- Shields two hoses along a robot's link arm from weld spatter and knocks.
- Heights are from the shoulder axis, "out" from the robot's middle plane, widths from the arm's centre line.
- Hoses: 30 mm across at 210 mm out, 36 mm at 258 mm out. Their brackets reach 289 mm out, at heights 110 and 470.
- Arm: front flank with two M6 threads at heights 139 and 478, 94 mm out. Their seats lie on a line from half-width 89.5 mm at height 14 to 51.5 mm at height 505.
- The other side is closed by a separate flat sheet, welded on; its edge is 268 mm out.
- The arm's hub, 121 mm in radius, stands 80 mm out, then tapers to 78 mm in radius at 118 mm out.
- Both hoses must be visible with the cover on.
- 400 a year.

A shield against spatter and knocks, at 400 a year, is a job for sheet: 2.5 mm DC01, laser cut and folded, with no tooling of its own.

The web's outer face is 298 mm out, which leaves 6.5 mm inside it to the brackets. It narrows with the arm, from 184 to 108 mm overall, between heights 14 and 505.

The front flank must reach the screws at 94 mm out, so it runs in to 80 mm and is 218 mm deep. Two such flanks on so narrow a web would foul a press brake. The second edge therefore gets only a 30 mm return, which stiffens the web and meets the welded side sheet at 268 mm.

The front flank's lower corner slopes back, from 80 to 154 mm out, to clear the hub. A 66 mm hole in the web and a 55 mm hole in the flank show the hoses.

The part in build123d (millimetres):

```python
"""Cable cover."""

import math
from collections import namedtuple
from functools import cache
from build123d import *

SHOULDER_OUT, SHOULDER_HIGH = 300, 750
LINK_LEAN = 50
WORLD = Location()
NEAR = Rot(90, 0, 0)
SHOULDER = Pos(SHOULDER_OUT, 0, SHOULDER_HIGH)
ARM = SHOULDER * Rot(0, -LINK_LEAN, 0)  # z along the link arm
CLEARANCE = {3: 3.4, 4: 4.5, 5: 5.5, 6: 6.6, 8: 9, 10: 11, 12: 13.5}
COUNTERBORE = {4: 8, 5: 10, 6: 11, 8: 15, 10: 18, 12: 20}
ARM_NEAR = 150
SHEET, BEND_R = 2.5, 2.5
COVER_Y, COVER_FROM, COVER_TO, COVER_WIDE, COVER_NARROW, COVER_EDGE, COVER_CUT, COVER_RETURN = 298, 14, 505, 92, 54, 80, 106, 30
COVER_SIDE_HOLE, COVER_FRONT_HOLE, COVER_SCREWS, COVER_SCREW_Y = (200, 66), (275, 228, 55), (125, 465), 94


def fold_line(at, a, b):
    return at * Pos(*b) * Rot(0, 0, math.degrees(math.atan2(a[1] - b[1], a[0] - b[0])))


def folded(at, a, b, angle):
    """The plane of a leg that is folded from the edge a to b of the panel on at."""
    centre = Pos(0, 0, SHEET + BEND_R if angle > 0 else -BEND_R)
    return fold_line(at, a, b) * centre * Rot(angle, 0, 0) * centre.inverse()


COVER_WEB = Location(Plane((0, -COVER_Y, 0), (0, 0, 1), (0, 1, 0)))
COVER_TAPER = math.degrees(math.atan2(COVER_WIDE - COVER_NARROW, COVER_TO - COVER_FROM))
FLANK_PLACES = [ARM * Pos(side * COVER_WIDE, 0, COVER_FROM) * Rot(0, side * (90 - COVER_TAPER), 0) * Rot(0, 0, 90 + side * 90) for side in (1, -1)]
Bolts = namedtuple("Bolts", "seat points size length grip kind", defaults=["ISO4762"])
COVER_BOLTS = [Bolts(place, [(along, side * COVER_SCREW_Y) for along in COVER_SCREWS], 6, 12, SHEET, "ISO7380") for place, side in zip(FLANK_PLACES, (1, -1))]
ON_END, HANGING = (Align.CENTER, Align.CENTER, Align.MIN), (Align.CENTER, Align.CENTER, Align.MAX)
CUT = Mode.SUBTRACT


def outline(points, at=WORLD):
    """A closed sketch through (u, v) or (u, v, corner): a positive corner is rounded, a negative one chamfered."""
    with BuildSketch(Plane(at)) as sketch:
        with BuildLine():
            Polyline([p[:2] for p in points], close=True)
        make_face()
        for u, v, corner in (p for p in points if len(p) == 3):
            vertex = sketch.vertices().sort_by_distance((u, v, 0))[0]
            fillet(vertex, corner) if corner > 0 else chamfer(vertex, -corner)
    return sketch.sketch


def slab(points, at, high, mode=Mode.ADD):
    extrude(outline(points, at), amount=high, dir=Plane(at).z_dir, mode=mode)


def turned(profile, at=WORLD, mode=Mode.ADD):
    """A profile in radius and height, revolved about z."""
    revolve(outline(profile, at * NEAR), Axis(at.position, Plane(at).z_dir), mode=mode)


def disc(at, d, high, mode=Mode.ADD, points=((0, 0),)):
    with Locations([at * Pos(*p) for p in points]):
        Cylinder(d / 2, abs(high), align=ON_END if high > 0 else HANGING, mode=mode)


@cache
def revolved(*profile):
    with BuildPart() as ring:
        turned(profile)
    return ring.part


def holes(bolts, place, *profile):
    """A hole of that profile at each screw, in the piece at that place."""
    with Locations([place.inverse() * bolts.seat * Pos(*p) for p in bolts.points]):
        add(revolved(*profile), mode=CUT)


def clear(bolts, place=WORLD, sunk=0):
    """Clearance holes; sunk: a counterbore of that height."""
    r = CLEARANCE[bolts.size] / 2
    head = [(COUNTERBORE[bolts.size] / 2, 0), (COUNTERBORE[bolts.size] / 2, sunk)] if sunk else []
    holes(bolts, place, (0, -bolts.grip), (r, -bolts.grip), (r, 0), *head, (0, sunk))


def flange(at, a, b, angle, points):
    """Folds a leg from the edge a to b of the panel that lies on at, left of that edge. The leg's outline runs along the edge from b, and outward; its plane is returned."""
    edge, leg = fold_line(at, a, b), folded(at, a, b, angle)
    axis = Plane(edge * Pos(0, 0, SHEET + BEND_R if angle > 0 else -BEND_R))
    revolve(outline([(0, 0), (math.dist(a, b), 0), (math.dist(a, b), SHEET), (0, SHEET)], edge * NEAR), Axis(axis.origin, axis.x_dir * math.copysign(1, angle)), abs(angle))
    slab(points, leg, SHEET)
    return leg


fold = SHEET + BEND_R
inset = fold / math.cos(math.radians(COVER_TAPER))
web = [(COVER_FROM, inset - COVER_WIDE), (COVER_TO, inset - COVER_NARROW), (COVER_TO, COVER_NARROW - inset), (COVER_FROM, COVER_WIDE - inset)]
long, deep, low = math.dist(*web[:2]), COVER_Y - COVER_EDGE - fold, COVER_Y - ARM_NEAR - fold - 4
side = [(0, 0), (long, 0), (long, deep, 6), (COVER_CUT, deep, 10), (0, low, 3)]
with BuildPart() as cover:
    slab(web, COVER_WEB, SHEET)
    flange(COVER_WEB, web[0], web[1], 90, [(0, 0), (long, 0), (long, COVER_RETURN - fold), (0, COVER_RETURN - fold)])
    front = flange(COVER_WEB, web[2], web[3], 90, side)
    disc(COVER_WEB * Pos(COVER_SIDE_HOLE[0], 0), COVER_SIDE_HOLE[1], SHEET, CUT)
    disc(front * Pos(COVER_FRONT_HOLE[0] - COVER_FROM, COVER_Y - fold - COVER_FRONT_HOLE[1]), COVER_FRONT_HOLE[2], SHEET, CUT)
    clear(COVER_BOLTS[0], ARM)

result = cover.part
```
